The two chassis rails of a walk-behind glass lifter end open at the rear, where rain and mud would get in. Each rail is a hollow section 120 mm high and 40 mm wide, with a 3 mm wall and 6 mm outer corner radii, sawn square; an 8 mm drain hole lies in its floor 30 mm before the end. Design the closure for that end: it stays on for life, takes nothing worse than a kick, must not stand out beyond the rail's sides, and is needed 300 times a year.

The closure has to seal a rectangular end and never comes off, so a flat plate welded on is enough. It is laser-cut from 3 mm S235, as thick as the rail's wall, so both edges take the same weld heat.

The plate measures 117 × 37 mm. It stays 1.5 mm inside the rail's outline all round, which leaves half the wall as a ledge for the weld bead, and still overlaps the 114 × 34 mm opening by 1.5 mm on every side. The 4.5 mm corners follow the rail's 6 mm corners at the same distance, so the ledge is even. The plate needs no hole, because the rail drains through its own floor.

The part in build123d (millimetres):

```python
"""Rail cap."""

from build123d import *

RAIL_W = 40
RAIL_H = 120
RAIL_WALL = 3
CAP_SHEET = 3


def outline(corners):
    """A polygon; a corner with a third number is rounded with that radius."""
    with BuildSketch() as sketch:
        Polygon(*[c[:2] for c in corners], align=None)
        for c in corners:
            if len(c) > 2:
                fillet(sketch.vertices().sort_by_distance((c[0], c[1], 0))[0], c[2])
    return sketch.sketch


def oblong(x0, x1, y0, y1, r=0):
    return outline([(x, y, r) if r else (x, y) for x, y in ((x0, y0), (x1, y0), (x1, y1), (x0, y1))])


w = RAIL_H
h = RAIL_W
wall = RAIL_WALL
thickness = CAP_SHEET

with BuildPart() as part:
    extrude(oblong((wall - w) / 2, (w - wall) / 2, (wall - h) / 2, (h - wall) / 2, 1.5 * wall), thickness)

result = part.part
```
